A 2,600 kg chip-bonding machine stands on four adjustable feet, and I need the foot. Taking the floor as zero, the underside of the machine's iron base is at 110 mm. Each foot goes up into an M30 thread there, 50 mm deep and closed at the top, and an M30 lock nut, 15 mm high and 46 across flats, tightens against that underside. Fitters set the height with spanners while the machine's weight is on the feet. On an uneven floor two diagonal feet may carry everything, about 13 kN each. It's a clean room with wiped floors, and we use 240 feet a year.

The foot has to spread 13 kN on the floor, screw into the base and turn under load. I turn it in one piece from 304 stainless and passivate it, so wiping leaves no rust and there is no paint to chip.

The rim is 120 mm across and 14 mm high; its sole, 118 mm inside the edge chamfer, presses the floor with 13,000 / 10,900 = 1.2 MPa. A cone carries the load in to a 48 mm neck, which ends at 66 mm. That leaves 29 mm below the lock nut for spanners. Two flats, 41 mm across and 18 mm high, turn the foot while a second spanner holds the nut.

The stud ends at 153 mm, so 43 mm of thread is engaged at the nominal height. The machine can rise 13 mm and still have 30 mm engaged, tip chamfer included, or sink 7 mm before the stud reaches the end of the thread. A relief two pitches long at the shoulder lets the threading tool run out.

The model, in OpenSCAD:

```openscad
// Levelling foot.

$fn = 180;

BASE_FLOOR = 155;
FOOT_D = 120;
FOOT_THREAD = 30;
THREAD_PITCH = 3.5;
THREAD_ROOT = 12.6;  // radius of the relief and of the stud's tip

FOOT_NECK = 48;
FOOT_FLATS = 41;

// tops of rim, cone, neck and stud
rim = 14;
cone = 44;
neck = 66;
top = BASE_FLOOR - 2;

eps = 0.01;

// (radius, z) of a male thread from its shoulder on: relief, crest and chamfer.
function threaded_end(d, shoulder, tip, pitch, root) = [
    [root, shoulder],
    [root, shoulder + 2 * pitch],
    [d / 2, shoulder + 2 * pitch],
    [d / 2, tip - (d / 2 - root)],
    [root, tip]
];

module turned_foot() {
    rotate_extrude()
        polygon(concat(
            [
                [0, 0],
                [FOOT_D / 2 - 1, 0],
                [FOOT_D / 2, 1],
                [FOOT_D / 2, rim],
                [FOOT_NECK / 2, cone],
                [FOOT_NECK / 2, neck]
            ],
            threaded_end(FOOT_THREAD, neck, top, THREAD_PITCH, THREAD_ROOT),
            [[0, top]]
        ));
}

// One spanner flat on the neck, on the +x side.
module flat_cutter() {
    translate([FOOT_FLATS / 2, -FOOT_NECK / 2, cone + 4])
        cube([FOOT_NECK - FOOT_FLATS / 2, FOOT_NECK, neck - cone - 4 + eps]);
}

difference() {
    turned_foot();
    for (a = [0, 180])
        rotate([0, 0, a])
            flat_cutter();
}
```
